The belt drive on each side of a robotic mower must be closed against wet clippings, and the cover also carries the outer bearings of two axles; 8,000 a year. In mm from the outer face of the mounting plate, midway between the axles, z outward, 28×7 bearings sit at x ±70 from z 19, with 15×24×5 lip seals outside them; pulleys 36 across turn behind; the front wheels start at z 29, their hubs at z 34, and the rear wheels at z 47, their hubs at z 52. The plate offers a lip 182.5×42.5, foam that closes to 2, 4 mm dowels at (±102,0) up to z 8 and M4 bosses, 9 across, up to z 4.5 at (±103,±14); a wheel puts 77.5 N on its axle at z 55 and a jammed belt pulls it lengthwise with 377 N at z 12, with the inner bearing at z 1.5, and toes must be kept from a blade of radius 122, whose upright axis is 99 inboard, 35 to 43 below the axles.

The wheel hangs 32.5 mm outside the outer bearing, which therefore takes 77.5 × 53.5 / 21 = 197 N upright. Half the belt's pull, 189 N, comes across it, which makes 273 N. Over a 28 × 7 mm seat that is 1.4 MPa, which PA6-GF30 carries easily.

The cover is a moulded box, 188 × 48 mm and 21 mm deep, with 2.5 mm walls. Only the bearing and seal housings and the rear guard plate stand out further. The housings end at z 32.5, which is 1.5 mm short of the nearest hub.

The seats are bored to 28.03 mm after moulding, and the two dowel holes are reamed in the same holding, so they line up with the plate's. The seat is 0.2 mm longer than the bearing, so tightening the cover puts no end load on the balls.

Four ears take the screws outside the sealed rim. At x ±82 a plate 2.2 mm thick hangs to 49 mm below the axles, 6 mm under the lowest blade, with a sloping gusset against knocks. The front one ends at z 20, which leaves 9 mm to the front wheel and keeps toes out there. At the rear wheel the same length would leave 27 mm, which lets a toe through, with the blade turning 22 mm from the plate's edge. The rear plate therefore runs on to z 38, which leaves 9 mm there too. This makes the right and left covers mirror images, 4,000 a year of each; the model below is the right one, with x forward.

The part in CadQuery (millimetres):

```python
"""Right belt cover, with x forward, y up and z outward from its rim, which lies 2 mm outside the plate's outer face. The left one is its mirror image."""

import math
import cadquery as cq

AXLE_X, AXLE_Z = 70, 85
COLLAR_L = 14
BEARING_D = 28
BEARING_W = 7
SEAT_D, END_PLAY = BEARING_D + 0.03, 0.2  # the outer rings slip into plate and cover, so no press load passes the balls
SEAL_W = 5
SEAL_SEAT_D = 23.75
TUB_Y = 94
SIDE_GAP = 2
PLATE_Y = TUB_Y + SIDE_GAP
PLATE_T = 3
INNER_BEARING_Y = PLATE_Y + 1
COLLAR_Y = INNER_BEARING_Y + BEARING_W
OUTER_BEARING_Y = COLLAR_Y + COLLAR_L
SEAL_Y = OUTER_BEARING_Y + BEARING_W + 1.5
PLATE_FACE = PLATE_Y + PLATE_T
COVER_Y, COVER_DEPTH, COVER_WALL, COVER_L, COVER_H, COVER_R = PLATE_FACE + SIDE_GAP, 21, 2.5, 188, 48, 6
COVER_EARS = [(x, z) for x in (-103, 103) for z in (-14, 14)]
DOWELS = [(-102, 0), (102, 0)]
DOWEL_D = 4
DOWEL_BOSS_D = 9
DOWEL_EAR_T = 6
DOWEL_LOOSE = DOWEL_D + 0.03
BOSS_Y = 103.5
BOSS_HOLE = 9.6
SLEEVE_D = 13
SEAT_T = 3.5
GUARD_Z = 36
GUARD_X = 82
GUARD_ENDS = [(-1, 36), (1, 18)]  # rear, front: each plate ends 9 mm short of its wheel


def tan(degrees):
    return math.tan(math.radians(degrees))


def rounded(length, width, radius, z=0):
    return cq.Sketch().rect(length, width).vertices().fillet(radius).reset().moved(cq.Location((0, 0, z)))


def turned(*points):
    """A round body about z, from its half section."""
    return cq.Workplane("XZ").polyline(points).close().revolve(360, (0, 0), (0, 1))


def peg(d, root, tip, draft=1.0):
    """A boss or a core pin of diameter d at its tip, which thickens toward its root."""
    return turned((0, root), (d / 2 + abs(tip - root) * tan(draft), root), (d / 2, tip), (0, tip))


def rib(length, thick, root, tip, draft=0.75):
    grow = 2 * abs(tip - root) * tan(draft)
    return (
        cq.Workplane("XY", origin=(0, 0, root))
        .rect(length + grow, thick + grow)
        .workplane(offset=tip - root)
        .rect(length, thick)
        .loft(ruled=True)
    )


def boss_socket(low, high):
    """Room for an M4 boss, with a lead-in, and above it the hole for its screw."""
    r = BOSS_HOLE / 2
    room = turned((0, low), (r + 0.6, low), (r + 0.15, low + 0.5), (r, high), (0, high))
    return room.union(peg(4.4, high, high + SEAT_T))


stock = 0

seat, seal, top, boss = OUTER_BEARING_Y - COVER_Y, SEAL_Y - COVER_Y, COVER_DEPTH - COVER_WALL, BOSS_Y - COVER_Y
lean, b, s, floor = 2 * tan(1.5), BEARING_D / 2, SEAL_SEAT_D / 2, seat + BEARING_W + END_PLAY


def outline(z, inset):
    return rounded(COVER_L - 2 * inset - z * lean, COVER_H - 2 * inset - z * lean, COVER_R - inset - z * lean / 2, z)


cover = (
    cq.Workplane("XY")
    .placeSketch(outline(0, 0), outline(COVER_DEPTH, 0))
    .loft(ruled=True)
    .faces(">Z")
    .edges()
    .fillet(3)
)

for x, y in COVER_EARS:
    cover = cover.union(peg(SLEEVE_D, 0, boss + SEAT_T).translate((x, y, 0)))
    for side in (-1, 1):
        cover = cover.union(
            rib(7, 2.5, 0, boss + SEAT_T).translate((x - math.copysign(6.5, x), y + side * 3.5, 0))
        )
    cover = cover.cut(boss_socket(0, boss).translate((x, y, 0)))

for x, y in DOWELS:
    cover = cover.union(peg(DOWEL_BOSS_D, 0, DOWEL_EAR_T).translate((x, y, 0)))
    for side in (-1, 1):
        cover = cover.union(
            rib(7, 2.5, 0, DOWEL_EAR_T).translate((x - math.copysign(6, x), y + side * 2.6, 0))
        )
cover = cover.cut(
    cq.Workplane("XY").pushPoints(DOWELS).circle((DOWEL_LOOSE - stock) / 2).extrude(DOWEL_EAR_T)
)

wall, tip = 2 - COVER_H / 2, GUARD_Z - AXLE_Z
for way, end in GUARD_ENDS:  # guard plates, each with a sloping gusset
    plate = rib(2.2, wall - tip, 0, end).translate((way * GUARD_X, (wall + tip) / 2, 0))
    gusset = (
        cq.Workplane("XY")
        .polyline([
            (way * GUARD_X, wall),
            (way * (GUARD_X + 10), wall),
            (way * (GUARD_X + 0.5), tip + 1),
            (way * GUARD_X, tip + 1),
        ])
        .close()
        .extrude(COVER_WALL)
    )
    cover = cover.union(plate).union(gusset)

cover = cover.cut(
    cq.Workplane("XY").placeSketch(outline(0, COVER_WALL), outline(top, COVER_WALL)).loft(ruled=True)
)

housing = turned(
    (0, seat + 0.3), (b + 3, seat + 0.3), (b + 3.1, top), (b + 3.1, COVER_DEPTH),
    (b + 3, seal), (s + 3, seal + 2), (s + 2.9, seal + SEAL_W), (0, seal + SEAL_W),
)
bore = turned(
    (0, seat), (SEAT_D / 2 + 0.8, seat), ((SEAT_D - stock) / 2, seat + 0.8 + stock / 2),
    ((SEAT_D - stock) / 2, floor), (s - 1.1, floor), (s - 1.1, seal), (s, seal),
    (s, seal + SEAL_W - 0.5), (s + 0.5, seal + SEAL_W), (0, seal + SEAL_W),
)
for x in (-AXLE_X, AXLE_X):
    cover = cover.union(housing.translate((x, 0, 0))).cut(bore.translate((x, 0, 0)))

result = cover
```
